- Closes the rod end of a robot gripper's oil cylinder, guides the rod, and stops the piston before it covers an oil port.
- Datum: the cylinder's outer end face, depths inward.
- Cylinder: 41 mm bore to 22.5 mm deep, narrowing to 40 mm at 24.5; a 44.2 mm counterbore 2 mm deep at the mouth. The port opens from 18.5 to 21.5 mm.
- Piston 39.8 mm, rod 20 mm, ground and chromed.
- A bolted block covers the end face and leaves a 24 mm hole.
- Rod seal: U-cup 20 × 28 × 5. Outside it comes a separate cover, 33 mm across and 8 mm long, with the wiper. Static seal: O-ring 35 × 3.
- Load: 180 bar on either side of the piston, so 22.6 kN when it runs out against its stop.
- 10 a year.

The piston has to stop before 21.5 mm, yet the gland's full diameter must not block the port. So the gland is stepped: a 40.94 mm body ends 17 mm deep, ahead of the port, and a 32 mm collar goes on to 23.5 mm. The piston meets the collar 2 mm short of the port, and oil flows round it through a 4.5 mm ring.

Inside its chamfers the collar's end face has 408 mm². At 22.6 kN that is 55 MPa.

Phosphor bronze lets the chromed rod run directly in the 20 mm bore, so no guide ring is needed. The part is turned from bar.

The U-cup lies in a 28 mm seat, 6 mm long and open to the outside. It goes in flat and is then shut in by the cover, which fits a 33 mm recess. The O-ring's groove has a 36 mm floor, which squeezes the 3 mm cord to 2.5. A 2 mm rim drops into the counterbore, where the bolted block holds it.

The model, in CadQuery:

```python
"""Gripper gland. Its collar stops the piston short of the oil port. z points out of the cylinder, whose outer end face is at z = 17."""

import cadquery as cq

RUN = 0.06
GLAND_D = 41
GLAND_LONG = 17
GLAND_STOP = 6.5
ROD_SEAL = (28, 5)
SEAL_GROOVE = 6
SEAL_COVER = (33, 8)
GLAND_RING_Z = 4
GRIP_ROD = 20


def ring_groove(r, floor, at, wide):
    return [(r, at), (floor / 2, at), (floor / 2, at + wide), (r, at + wide)]


r, seal, cover, heel = (GLAND_D - RUN) / 2, ROD_SEAL[0] / 2, SEAL_COVER[0] / 2, GLAND_LONG - SEAL_COVER[1]
profile = [
    (GRIP_ROD / 2, -GLAND_STOP + 0.5), (GRIP_ROD / 2 + 0.5, -GLAND_STOP),
    (16 - 0.5, -GLAND_STOP), (16, -GLAND_STOP + 0.5),
    (16, 0),
    (r - 0.8, 0), (r, 0.8),
    *ring_groove(r, 36, GLAND_RING_Z - 2, 4),  # O-ring 35 x 3
    (r, GLAND_LONG - 2), (r + 1.5, GLAND_LONG - 2), (r + 1.5, GLAND_LONG),
    (cover + 0.5, GLAND_LONG), (cover, GLAND_LONG - 0.5),
    (cover, heel),
    (seal + 0.2, heel), (seal, heel - 0.2),
    (seal, heel - SEAL_GROOVE), (GRIP_ROD / 2, heel - SEAL_GROOVE),
]
gland = cq.Workplane("XZ").polyline(profile).close().revolve(360, (0, 0, 0), (0, 1, 0))

result = gland
```
